- Holds the geared motor that drives a carriage up a tower's rack.
- Datum: the pinion's axis, which is horizontal and square to this part. "Out" is away from the tower.
- The motor's face has an 80 mm pilot and four M10 threads, 96 apart across and 112 up.
- The rack pushes up on the pinion with at most 10.9 kN, 55 in from the axis. Its 20° teeth then also push the pinion out, with 4.0 kN.
- A removable cover plate stands 81 out. It closes a window in the carriage's wall, which is 6.35 thick; the window reaches from 297 below the axis to 83 above. Drive and cover go in together through it.
- The cover's screws must not carry the carriage's weight.
- The tower's face is 79 in.
- 40 a year.

The weight should go straight from the pinion into the carriage's wall and bypass the cover's screws. So this is a 12.7 mm S355 plate, laser-cut and welded on edge to the cover, with its top edge right under the window's upper edge. The carriage rests there: 10.9 kN on 6.35 × 12.7 mm is 135 MPa of bearing pressure.

The rack pushes 55 in, and the seat lies about 78 out. That makes a moment of 10.9 × 0.133 = 1.45 kN m. The teeth's outward push acts 99 above the weld's middle and adds 4.0 × 0.099 = 0.40. Together, 1.85 kN m tries to twist the plate off the cover. A tail running 280 below the axis lengthens the weld to 363 mm to resist it, and still passes the window. The outward push and the moment do end in the cover's six M8 screws; only the weight passes them by. The plate stands 49 to one side of the cover's middle, so the top screw on that side is pulled hardest, with about 4 kN.

The inner edge stops 13 short of the tower, and tapers away below the motor's bolts. An 80.3 mm hole centres the pilot, with four 11 mm holes round it.

The model, in build123d:

```python
"""Lift drive bracket. The carriage rests on its top edge, so that the hatch's bolts carry no weight."""

import math
from build123d import *

T13 = 12.7
CLEAR = {3: 3.4, 4: 4.5, 5: 5.5, 6: 6.6, 8: 9, 10: 11, 12: 13.5, 16: 17.5, 20: 22}
TOWER_X = 1000
TOWER_HALF = 170
TOWER_JOINT = 1725
LATTICE_AT = TOWER_HALF - 3
LIFT_MODULE = 5
LIFT_TEETH = 22
LIFT_RACK = 31.75
LIFT_RACK_X = 84
LIFT_PITCH = math.pi * LIFT_MODULE
LIFT_PITCH_Y = LATTICE_AT + LIFT_RACK - LIFT_MODULE
BOX_Y = 330
BOX_Z = (890, 1340)
BOX_WINDOW = 180
LIFT_PINION = (TOWER_X + LIFT_RACK_X, -LIFT_PITCH_Y - LIFT_MODULE * LIFT_TEETH / 2, TOWER_JOINT - 32 * LIFT_PITCH)
LIFT_PILOT = 80
LIFT_BOLTS = [(y, z) for y in (-48, 48) for z in (-56, 56)]
BOX_MID = sum(BOX_Z) / 2
HATCH_WINDOW = (230, 380)


def outline(*corners, mode=Mode.ADD):
    """A polygon in the open sketch. A third number rounds that corner, or chamfers it if it is negative."""
    points, edges = [Vector(c[0], c[1]) for c in corners], []
    ends = []
    for k, corner in enumerate(corners):
        here, size = points[k], corner[2] if len(corner) > 2 else 0
        back, on = (points[k - 1] - here).normalized(), (points[(k + 1) % len(points)] - here).normalized()
        half = math.acos(max(-1, min(1, back.dot(on)))) / 2
        leg = size / math.tan(half) if size > 0 else -size
        ends.append((here + back * leg, here + on * leg))
        if size > 0:
            edges.append(Edge.make_three_point_arc(ends[k][0], here + (back + on).normalized() * (size / math.sin(half) - size), ends[k][1]))
        elif size < 0:
            edges.append(Edge.make_line(*ends[k]))
    edges += [Edge.make_line(ends[k - 1][1], ends[k][0]) for k in range(len(ends)) if (ends[k - 1][1] - ends[k][0]).length > 1e-6]
    add(Face(Wire(edges)), mode=mode)


def holes(d, points):
    with Locations(*points):
        Circle(d / 2, mode=Mode.SUBTRACT)


y, top = LIFT_PINION[1], BOX_MID + HATCH_WINDOW[1] / 2 - LIFT_PINION[2]
with BuildPart() as plate:
    with BuildSketch(Plane.YZ):
        outline((-BOX_Y - y, -280), (-BOX_Y + 25 - y, -280), (-BOX_WINDOW - 3 - y, -80), (-BOX_WINDOW - 3 - y, top), (-BOX_Y - y, top))
        holes(LIFT_PILOT + 0.3, [(0, 0)])
        holes(CLEAR[10], LIFT_BOLTS)
    extrude(amount=T13)

result = plate.part
```
